A carton gripper is too wide to bolt straight to its robot. This piece goes between them and counts as payload, so it should be light.

Robot side:
- tool face ISO 9409-1-100-6-M8, 125 mm across: 63 mm bore, 6 mm deep, six M8 threads on a 100 mm circle, and an 8 mm dowel on that circle, midway between two threads;
- beside the tool face, the foot of a cable arm, 40 mm wide, from 64 to 90 mm off the axis, with two M6 holes 24 mm apart, 74 mm out.

Gripper side:
- a 12 mm plate with a 124 mm bore;
- six 9 mm holes on a 156 mm circle, 45° apart in two groups of three, and an 8 mm dowel midway between the groups.

Seen from the robot, the cable arm stands 30° counterclockwise from the robot's dowel, and the gripper's dowel 90° further on.

The load is 690 N with 183 N m of bending, doubled in moves. Yearly need: 1,200.

Two bolt circles, 100 and 156 mm, have to meet in one flat piece. I turn a 176 mm disc, 12 mm thick, from 6061-T6 and drill it in a jig. It is then painted, with spigot, rim, joint faces, reamed holes and threads masked, as paint would use up the fits' 0.03 mm clearance.

A 62.97 mm spigot, 5 mm long, centres it in the tool face. On the other side, a 123.97 mm rim centres the gripper's plate. The rim's bore is 116 mm. The M8 heads on the inner circle reach out to 113 mm, so they fit inside it, and at 8 mm high they stay within the plate's thickness. Each side can therefore be screwed up flat.

The outer circle has M8 threads right through the disc. If they were evenly spaced, bending would pull on a screw with 4 x 183/(6 x 0.156) = 0.8 kN. The gaps between the two groups raise this by up to 19%, to 0.93 kN, or 1.9 kN in moves, which aluminium threads can hold. Two M6 threads take the cable arm. Reamed 8 mm holes fix the angle on both sides, and a 40 mm bore through the middle saves weight.

The part in CadQuery (millimetres):

```python
"""Adapter. Its axis is z, and the gripper lies toward +z; the robot's tool face is at z = 175, and the cable arm lies toward +x."""

import math
import cadquery as cq

CLEARANCE = {3: 3.4, 4: 4.5, 5: 5.5, 6: 6.6, 8: 9, 10: 11, 12: 13.5, 16: 17.5}  # ISO 273
LEAD_IN = 0.5
SLIP = 0.03
HAND = 175
PLATE_T = 12

spigot = (
    cq.Workplane("XY", origin=(0, 0, 170))
    .circle((63 - SLIP) / 2)
    .extrude(HAND - 170)
    .faces("<Z")
    .edges()
    .chamfer(LEAD_IN)
)
rim = (
    cq.Workplane("XY", origin=(0, 0, HAND + 12))
    .circle((124 - SLIP) / 2)
    .circle(116 / 2)
    .extrude(5)
    .faces(">Z")
    .edges()
    .chamfer(LEAD_IN)
)
body = (
    cq.Workplane("XY", origin=(0, 0, HAND))
    .circle(176 / 2)
    .extrude(12)
    .edges("%CIRCLE")
    .chamfer(LEAD_IN)
    .union(spigot)
    .union(rim)
    .faces("<Z")
    .workplane(origin=(0, 0, 170))
    .hole(40)
    .edges(cq.selectors.RadiusNthSelector(0))
    .chamfer(LEAD_IN)
)

FLANGE_DOWEL = (100 / 2 * math.cos(math.radians(30)), 100 / 2 * math.sin(math.radians(30)))
ADAPTER_DOWEL = (0, -156 / 2)
CONDUIT_ARM_BOLTS = [(90 - 16, -12), (90 - 16, 12)]

# threads are plain, at their major diameter
result = (
    body.copyWorkplane(cq.Workplane("XY", origin=(0, 0, HAND + PLATE_T)))
    .polarArray(100 / 2, 0, 360, 6)
    .hole(CLEARANCE[8])
    .pushPoints([FLANGE_DOWEL, ADAPTER_DOWEL])
    .hole(8)
    .polarArray(156 / 2, -45, 90, 3)
    .hole(8)
    .polarArray(156 / 2, 135, 90, 3)
    .hole(8)
    .pushPoints(CONDUIT_ARM_BOLTS)
    .hole(6)
)
```
